- Ballast for the rear of a counterbalanced truck, about 40 kg on each side, as far to the rear as the room allows.
- Datum: steering axis and top of the deck on which it stands; +y toward the forks.
- The deck has 19 mm holes at (±205, -115) and (±305, -70) for M16 screws into a part below.
- A flag sweeps a radius of 182 mm round the axis.
- On the left a gearbox stands at (-195, 0), reaching x = -249 and y = -54. On the right a hose rises through a 63 mm grommet at (255, 15). An oil tank begins at y = 32.
- Cover, inside: x = ±393; 45° corner flats 335 mm from the axis; front at y = -190 for x = 100, and -167 for x = 295. Two leads hang within 50 mm of the middle.
- Free height 185 mm, under leads that cross within 175 mm of the axis; 205 mm over the screws, whose heads and washers take 19 mm.
- 240 a year, indoors.

Only mass and outline count here, so the cheapest dense material does: S235 plate, 180 mm thick, flame-cut and painted. The outline has about 28,200 mm² after the holes, which gives 28,200 x 180 x 7.85e-6 = 40 kg.

The inner edge is an arc of 188 mm radius, 6 mm clear of the flag. A notch, from y = -60 up to x = 292, passes the gearbox on one side and the grommet on the other. Because one notch serves both, and the two 19 mm holes run plain through, a single shape turned over fits left and right. That halves the drawings and lets the shop cut one nest.

The rear edges follow the cover about 7 to 15 mm inside it at the top, which puts the metal as far back as it can go. Flame-cut edges in plate this thick are rough, so every gap is 5 mm or more and nothing is machined but the holes.

The model, in CadQuery:

```python
"""Deck weight, as it stands on the right. The steering axis lies at x = 0, y = -1075, and z = 0 is the middle of the thickness, 90 above the deck"""

import cadquery as cq

DECK_WEIGHT = [(100, -1135), (255, -1135), (292, -1098), (292, -1052), (370, -1052), (370, -1165), (295, -1235), (100, -1256)], 376
WEIGHT_T, WEIGHT_HOLE, WEIGHT_BOLTS = 180, 19, [(205, -1190), (305, -1145)]
STEER_Y = -1075

outline, room = DECK_WEIGHT

steering_room = (
    cq.Workplane("XY")
    .center(0, STEER_Y)
    .circle(room / 2)
    .extrude(WEIGHT_T, both=True)
)

weight = (
    cq.Workplane("XY")
    .polyline(outline)
    .close()
    .extrude(WEIGHT_T / 2, both=True)
    .cut(steering_room)
    .faces(">Z")
    .workplane(origin=(0, 0, 0))
    .pushPoints(WEIGHT_BOLTS)
    .hole(WEIGHT_HOLE)
)

result = weight
```
